- Centres the spinning bell of a drone's outrunner motor and its propeller, and keeps them on the motor.
- Datum: z = 0 at the lower face of the lower bearing, up toward the propeller.
- Bearings: 12 mm bore, at z 0 to 6 and 10 to 16, with a spacer between. A shim fills 16 to 17.
- Bell: 12 mm bore from 17 to 20, then a 14.2 mm counterbore up to 22. The magnets and the propeller's screws are fixed to the bell.
- Propeller: 10 mm bore, seated at 22; with its cap it reaches 33.
- An M5 screw with a 15 mm washer closes the lower end and must clamp the inner rings.
- 47 N thrust, pulling away from the motor or pushing toward it, as half the motors hang inverted. 2,700 rpm, outdoors. 800 a year.

Torque goes from the magnets through the bell to the propeller, so the shaft only has to centre and to hold. Stainless 303 is enough for that, resists rain and turns well.

The bearing seat is 11.99 mm, so the inner rings slide on. Inside the bell it grows to 12.03 mm for a press fit. Above it a head, 14 mm across and 1.8 mm high, sits in the counterbore. When thrust pulls the bell off the motor, it pulls on this head rather than on the press fit, and the end screw passes the load to the bearing. Inverted, the bell pushes on the shim instead. The counterbore is 2 mm deep, which leaves a gap of 0.2 mm under the propeller. A head of the full 2 mm would leave nothing for tolerances: with 0.1 mm on the head and 0.1 mm on the counterbore it could stand 0.2 mm proud, and the propeller would rock on it instead of lying flat on the bell.

The lower end stops 0.3 mm inside the bearing's face, so the washer clamps the rings and not the shaft. The M5 thread is 12 mm deep.

A 9.96 mm pilot centres the propeller and ends 0.5 mm below the cap's top. A 7 mm bore from above saves weight.

The model, in CadQuery:

```python
"""Motor shaft. Here the lower face of the lower bearing, the brief's z = 0, lies at z = 14."""

import cadquery as cq

PROP_PILOT_D = 10
SHAFT_D = 12
BEARING_Z = (14, 24)
SHAFT_HEAD_D = 14
SHAFT_HEAD, HEAD_GAP = 2, 0.2  # depth of the head's counterbore; how far the head stays below the propeller
BELL_UNDER = 31
PROP_SEAT = 36
HUB_T = 8
CAP_T = 3


def revolved(*points):
    """A part turned about z from points (r, z)."""
    return cq.Workplane("XZ").polyline(points).close().revolve(360, (0, 0), (0, 1))


JOURNAL_R = SHAFT_D / 2 - 0.005
SHAFT_END, SHAFT_TOP, SHAFT_THREAD = BEARING_Z[0] + 0.3, PROP_SEAT + HUB_T + CAP_T - 0.5, 12
SHAFT_HOLLOW = 7, 28  # across, and down to
SHAFT_FOOT = [(JOURNAL_R - 0.4, SHAFT_END), (JOURNAL_R, SHAFT_END + 0.4), (JOURNAL_R, BELL_UNDER - 0.2), (SHAFT_D / 2 + 0.015, BELL_UNDER),
              (SHAFT_D / 2 + 0.015, PROP_SEAT - SHAFT_HEAD), (SHAFT_HEAD_D / 2, PROP_SEAT - SHAFT_HEAD), (SHAFT_HEAD_D / 2, PROP_SEAT - HEAD_GAP)]
SHAFT_PILOT = [(PROP_PILOT_D / 2 - 0.02, PROP_SEAT - HEAD_GAP), (PROP_PILOT_D / 2 - 0.02, SHAFT_TOP - 0.5), (PROP_PILOT_D / 2 - 0.52, SHAFT_TOP)]

result = revolved((2.5, SHAFT_END), *SHAFT_FOOT, *SHAFT_PILOT, (SHAFT_HOLLOW[0] / 2, SHAFT_TOP), (SHAFT_HOLLOW[0] / 2, SHAFT_HOLLOW[1]), (2.1, SHAFT_HOLLOW[1] - 0.5), (2.1, SHAFT_END + SHAFT_THREAD), (2.5, SHAFT_END + SHAFT_THREAD))
```
